Twelve a year, two per robot: the shaft that carries a drive wheel and takes its torque from a gearmotor.

Measure outward from the gearbox's mounting face. The gearbox has a 16 mm spigot, 4 high. Its 8 mm shaft ends at 11.5 and has a 3 × 14 mm cross pin at 7.5, a coiled spring pin. That shaft must carry no wheel load. An inner bearing, 12 mm bore, sits from 11 to 19. An outer one, 10 mm bore, sits from 53 to 58, and must slide off by hand with its support. The support reaches to 63, with an 11 mm hole for the axle's end. Between them the wheel hub, 12 mm bore, fills 19 to 47.7, with a 4 × 4 × 22 key centred at 35. The hub must not creep outward.

Peak torque is 4 N m. At worst the robot's whole weight, 260 N, stands on this wheel, at 31. Indoor use.

The gearbox shaft may drive but not carry, so it gets a loose fit: an 8.5 mm socket, 8 deep, around its 8 mm end. A slot 3.35 wide across the collar catches the cross pin. A slot of 3.06 would suit a solid 3 mm pin, but outside its hole a coiled one springs back toward its free 3.15 to 3.3 mm, up to 0.24 more than that. The wider slot costs a degree or two of play. The axle begins at 4.5, just clear of the spigot.

It is turned from C45 bar in two set-ups; then slot and keyway are milled. The 17 mm collar is the inner bearing's shoulder. From there the diameters only step down, so everything goes on from outside:

- 12.01 mm for a pressed inner bearing
- 11.96 for the hub
- 9.99 for the outer bearing, which slides

A 9 mm groove at 48 takes an E-clip that holds the hub. It lies outboard of the key, so no torque passes it.

With 260 N between the bearings the bending moment is 260 × 16 × 24.5 / 40.5 = 2.5 N m. On 12 mm less the keyway that is about 19 MPa, and the peak torque adds 13 MPa of shear. Together they count as about 30 MPa, and C45 yields above 300, so the bearings set the diameters, not strength.

The part in build123d (millimetres):

```python
"""Axle."""

from functools import cache
from math import radians, sin, tan
from build123d import *

UP = (0, 0, 1)
AFT = (1, 0, 0)
CUT = Mode.SUBTRACT
SHEET = 2
PLATE = 3
CLIP = {6: (12, 0.7), 8: (16, 1), 9: (18.5, 1.1)}  # DIN 6799 by groove: outside, thickness
LEAD_IN = 0.5
WALL_Y = 122
PILOT_L = 4
SHAFT_D = 8
INNER_BEARING, OUTER_BEARING = (12, 28, 8), (10, 19, 5)  # 6001 and 6800
COLLAR_D, COLLAR_L, AXLE_Y = 17, 6.5, WALL_Y + PILOT_L + 0.5
INNER_BEARING_Y = AXLE_Y + COLLAR_L
HUB_Y = INNER_BEARING_Y + INNER_BEARING[2]
HUB_END_Y = 170
KEY = 4
KEY_L = 22
KEY_SEAT = 2.5
KEY_Y = 157
DRIVE_SLOT = (3.35, 5)  # width, depth; the coiled pin's free ends are up to 3.3 thick
AXLE_SOCKET = (SHAFT_D + 0.5, 8)
GUARD_Y = 180
OUTER_BEARING_Y = GUARD_Y - OUTER_BEARING[2]


def outline(points, plane=Plane.XY):
    """A face through the points. A third number rounds that corner, or chamfers it if it is negative."""
    corners = []
    for k, point in enumerate(points):
        before, here, after = (Vector(*points[(k + i) % len(points)][:2]) for i in (-1, 0, 1))
        size = point[2] if len(point) > 2 else 0
        a, b = (before - here).normalized(), (after - here).normalized()
        half = radians(a.get_angle(b)) / 2
        reach = size / tan(half) if size > 0 else -size
        crown = here + (a + b).normalized() * (size / sin(half) - size) if size > 0 else None
        corners.append((here + a * reach, crown, here + b * reach))
    edges = []
    for (start, crown, end), following in zip(corners, corners[1:] + corners[:1]):
        if crown is not None:
            edges.append(Edge.make_three_point_arc(start, crown, end))
        elif (end - start).length > 1e-6:
            edges.append(Edge.make_line(start, end))
        if (following[0] - end).length > 1e-6:
            edges.append(Edge.make_line(end, following[0]))
    return Face(Wire(edges)).moved(Location(plane))


def profile(*points):
    """A half section (radius, z) to revolve about Z."""
    return outline(points, Plane.XZ)


def panel(x0, x1, y0, y1, r=0, plane=Plane.XY):
    return outline([(x0, y0, r), (x1, y0, r), (x1, y1, r), (x0, y1, r)], plane)


def centred(length, width, r=0, plane=Plane.XY, at=(0, 0)):
    return panel(at[0] - length / 2, at[0] + length / 2, at[1] - width / 2, at[1] + width / 2, r, plane)


@cache
def make_axle():
    """It runs in its own two bearings. The gearbox's shaft is loose in the socket, and only drives it, by a cross pin in the slot.

    Z is 0 on the axle's inner end, 4.5 outside the gearbox's mounting face, and runs outward.
    The constants in Y count from the robot's middle, where that face is at 122.
    """
    seat, journal, hub = INNER_BEARING[0] / 2 + 0.005, OUTER_BEARING[0] / 2 - 0.005, INNER_BEARING[0] / 2 - 0.02
    hub_start, groove, shoulder, end = (y - AXLE_Y for y in (HUB_Y, HUB_END_Y, OUTER_BEARING_Y - 0.5, GUARD_Y + PLATE + SHEET))
    groove_end, (socket_d, socket_l) = groove + CLIP[9][1] + 0.05, AXLE_SOCKET
    with BuildPart() as shaft:
        revolve(profile((0, socket_l), (socket_d / 2, socket_l), (socket_d / 2, 0, -LEAD_IN), (COLLAR_D / 2, 0, -LEAD_IN), (COLLAR_D / 2, COLLAR_L, -LEAD_IN),
                        (seat, COLLAR_L), (seat, hub_start), (hub, hub_start + 0.5), (hub, groove), (4.5, groove), (4.5, groove_end), (hub, groove_end),
                        (hub, shoulder, -0.3), (journal, shoulder), (journal, end, -LEAD_IN), (0, end)), Axis.Z)
        extrude(centred(KEY, KEY_L, KEY / 2, Plane.YZ.offset(INNER_BEARING[0] / 2 - KEY_SEAT), (0, KEY_Y - AXLE_Y)), KEY, dir=AFT, mode=CUT)
        extrude(centred(COLLAR_D, DRIVE_SLOT[0]), DRIVE_SLOT[1], dir=UP, mode=CUT)
    return shaft.part


result = make_axle()
```
